A 15 mm motor lies loose in the 15.1 mm bore of a split housing, and this piece has to stop it from turning and set how far forward it goes. Measure from the motor's axis and face. The face has a pilot, 6 mm in diameter and 0.8 mm high, and six M1.6 holes on a 10 mm circle, 60 degrees apart. A shoulder in the housing stands 1.8 mm ahead of the face and narrows the bore to 12.8 mm.

The lower housing half has a keyway along the bore, 2.4 mm wide, centred 5.1 mm to the right of the axis as you look at the motor's face, its floor 7.6 mm below the axis. A 5.6 mm hub turns on the motor shaft, and its radial M1.6 set screw, 2.2 mm ahead of the face, is driven after this piece is on. The hub's counterweight, 4.8 mm in radius, starts 2.2 mm ahead of the face. Motor torque peaks at 7.5 mN m. 200 a year.

Thickness is the working size: 1.8 mm between the motor's face and the shoulder places the motor. The plate is laser cut from 304 stainless and ground on both faces to hold it.

It covers only the part of the bore more than 2.3 mm below the axis. A full disc would stand 0.4 mm into the path of the set screw, which lies 1.4 to 3.0 mm ahead of the face; with the top open, the screw can be driven. A 6.8 mm cut-out clears pilot and hub.

The key is 2.2 mm wide and ends 7.4 mm below the axis, so it slides in the keyway with 0.1 mm on each side. At its lever of about 6.4 mm it takes 7.5 / 6.4 = 1.2 N, so two screws on the motor's circle are plenty. Their heads are countersunk in the front face, because the counterweight turns 2.2 - 1.8 = 0.4 mm in front of it and would strike raised ones.

The model, in build123d:

```python
"""Motor plate. The motor's axis is x = y = 0; z = 0 is the front face, on the shoulder, and the motor's face is at z = 1.8."""

from math import cos, radians, sin
from build123d import *

SMALL_R = 0.6  # rounds the corners of the key's tip
MOTOR_CIRCLE_R = 5
PLATE_D, PLATE_T, PLATE_TOP, PLATE_CUTOUT_D = 14.8, 1.8, 2.3, 6.8
KEY_Y, KEY_W, KEY_TIP = -5.1, 2.2, 7.4  # the plate's key, from the motor's axis
CLEAR_D = 1.7
PLATE_HEAD_D = 2.4
PLATE_HOLES = [(side * MOTOR_CIRCLE_R * cos(radians(60)), -MOTOR_CIRCLE_R * sin(radians(60))) for side in (-1, 1)]
SUNK = 0.1  # countersunk heads, under their face
PLATE_SINK_D = PLATE_HEAD_D + 2 * SUNK


def plate_outline():
    """A segment that stops on the housing's shoulder, with a key that takes the motor's torque."""
    with BuildSketch() as plate:
        Circle(PLATE_D / 2)
        with Locations((KEY_Y, 0)):
            RectangleRounded(KEY_W, KEY_TIP, SMALL_R, align=(Align.CENTER, Align.MAX))
        with Locations((0, -PLATE_TOP)):
            Rectangle(2 * PLATE_D, PLATE_D, align=(Align.CENTER, Align.MIN), mode=Mode.SUBTRACT)
        Circle(PLATE_CUTOUT_D / 2, mode=Mode.SUBTRACT)
    return plate.sketch


with BuildPart() as plate:
    extrude(plate_outline(), PLATE_T)
    with Locations(Plane.YX):
        with Locations(*[(y, x) for x, y in PLATE_HOLES]):
            CounterSinkHole(CLEAR_D / 2, PLATE_SINK_D / 2, PLATE_T, 90)

result = plate.part
```
